The inlet valve of an oil-sealed vacuum pump closes upward against a metal rim, and needs a soft face.
- The rim is a flat ring, 34 mm inside and 36 mm outside.
- The soft face lies on a flat aluminium disc of 39 mm diameter.
- A 5.9 mm stem passes through the centre of both. A washer, 25 mm across, is tightened against a shoulder on the stem 1.8 mm above the disc and holds the soft face down.
- No air may leak along the stem.
- Closing force is 17 N from a spring, rising to about 110 N with air below and vacuum above.
- It sees mineral oil up to 100 °C, and must give off little gas.
- 600 a year, renewable in service.

A flat ring is enough, because the rim is flat and the washer does the holding. That lets me cut it from sheet with a steel-rule die instead of paying for a mould.

FKM stands hot mineral oil and gives off little gas under vacuum. With 2 mm sheet the washer squeezes it by 0.2 mm before it meets the shoulder. The gap left for it is therefore set by metal, not by how hard the nut is tightened. The squeeze still depends on the sheet: ordinary 2 mm rubber sheet can be 0.2 mm thin or more, and the washer would then not hold it at all. The sheet must be gauged before cutting, and only 1.9 to 2.1 mm used, which gives 0.1 to 0.3 mm of squeeze.

The hole is 5.5 mm, so it grips the 5.9 mm stem and closes that path. The outside matches the disc at 39 mm and passes the rim by 1.5 mm all round, which allows for the valve sitting slightly off centre. On the rim's 110 mm², 110 N gives about 1 MPa, ten times the pressure it has to hold.

CAD program (build123d, mm):

```python
"""Disc seal."""

from build123d import *

DISC_D = 39
DISC_SEAL_HOLE = 5.5
DISC_SEAL_T = 2


def turned(profile):
    """A solid of revolution about z from (diameter, z) corners; a third number rounds that corner."""
    with BuildPart() as piece:
        with BuildSketch(Plane.XZ):
            add(outline([(d / 2, *rest) for d, *rest in profile]))
        revolve(axis=Axis.Z)
    return piece.part


def outline(corners):
    """A polygon of (u, v) corners; a third number rounds that corner."""
    with BuildSketch() as shape:
        with BuildLine():
            Polyline(*[c[:2] for c in corners], close=True)
        make_face()
        for u, v, radius in (c for c in corners if len(c) == 3):
            fillet(shape.vertices().sort_by_distance((u, v, 0))[0], radius)
    return shape.sketch


outer = DISC_D
inner = DISC_SEAL_HOLE
length = DISC_SEAL_T

result = turned([(inner, 0), (outer, 0), (outer, length), (inner, length)])
```
